- Carries the powered shoulder shaft of a lifting exoskeleton on the side plate of its back frame.
- z runs outboard from the plate's inner face. The plate is 11 thick, has an 82 bore, and can be tapped round it.
- The shaft's journal is 50 in diameter, from a crank's face at z = 0 to a collar at z = 77.
- Bearings: two taper rollers 50 × 72 × 15, back to back. Outside each runs a lip seal 72 × 7 on a steel ring 8 wide.
- The crank is pushed with 8.8 kN at z = −18, across the shaft.
- A cover with a 114 opening surrounds the part outboard of the plate.
- Grease inside, workshop dust outside.
- Ten a year.

The push acts outside both bearings, so they should stand as far apart as the journal allows. With 8 mm at each end for seal and ring, their middles lie 46 apart. The nearer one then takes at most 8.8 × 79.5/46 = 15 kN.

The part is round, and I turn it from 7075-T6. It is 77 long and 82 outside. Each end has a seat of 71.98, 23 deep, for bearing cup and seal together. The bore between them is 66, which leaves a 3 mm shoulder behind each cup. The wall round the seats is 5.

The first 11 mm is a spigot, 0.04 under the plate's bore, so the plate and not the screws locates the tube. A flange 8 thick and 108 across lies on the plate's outer face and stays inside the 114 opening. Six M6 screws on a 96 circle hold it. Both ends of the bore have lead-ins for pressing.

The part in CadQuery (millimetres):

```python
"""Bearing tube. Along z from the side plate's inner face; each end takes a bearing's cup, against a shoulder, and a lip seal"""

import cadquery as cq

GAP = 18
CHEEK = 29
WIDE_SEAT = 71.98
WIDE_LIP = 66
TAPER_WIDE = 15
PIN_PLAY = 0.02
LEAD = 0.5
RAM_Y = 120
FRAME_IN = RAM_Y + GAP
FRAME_OUT = RAM_Y + CHEEK
TUBE_D = 82
TUBE_END = 215
TUBE_FLANGE = 8
TUBE_CIRCLE = 48
SHAFT_SEAL_TRACK = 8  # a lip seal to DIN 3760 outside each bearing, on a steel ring

r, s, lip, long, plate = TUBE_D / 2, WIDE_SEAT / 2, WIDE_LIP / 2, TUBE_END - FRAME_IN, FRAME_OUT - FRAME_IN
deep = SHAFT_SEAL_TRACK + TAPER_WIDE

profile = [
    (s + LEAD, 0),
    (r - PIN_PLAY - LEAD, 0),
    (r - PIN_PLAY, LEAD),
    (r - PIN_PLAY, plate),
    (TUBE_CIRCLE + 6, plate),
    (TUBE_CIRCLE + 6, plate + TUBE_FLANGE),
    (r, plate + TUBE_FLANGE),
    (r, long - LEAD),
    (r - LEAD, long),
    (s + LEAD, long),
    (s, long - LEAD),
    (s, long - deep),
    (lip, long - deep),
    (lip, deep),
    (s, deep),
    (s, LEAD),
]

holes = (
    cq.Workplane("XY", origin=(0, 0, plate))
    .polarArray(TUBE_CIRCLE, 30, 360, 6)
    .circle(6.6 / 2)
    .extrude(TUBE_FLANGE)
)

result = (
    cq.Workplane("XZ")
    .polyline(profile)
    .close()
    .revolve(360, (0, 0), (0, 1))
    .cut(holes)
)
```
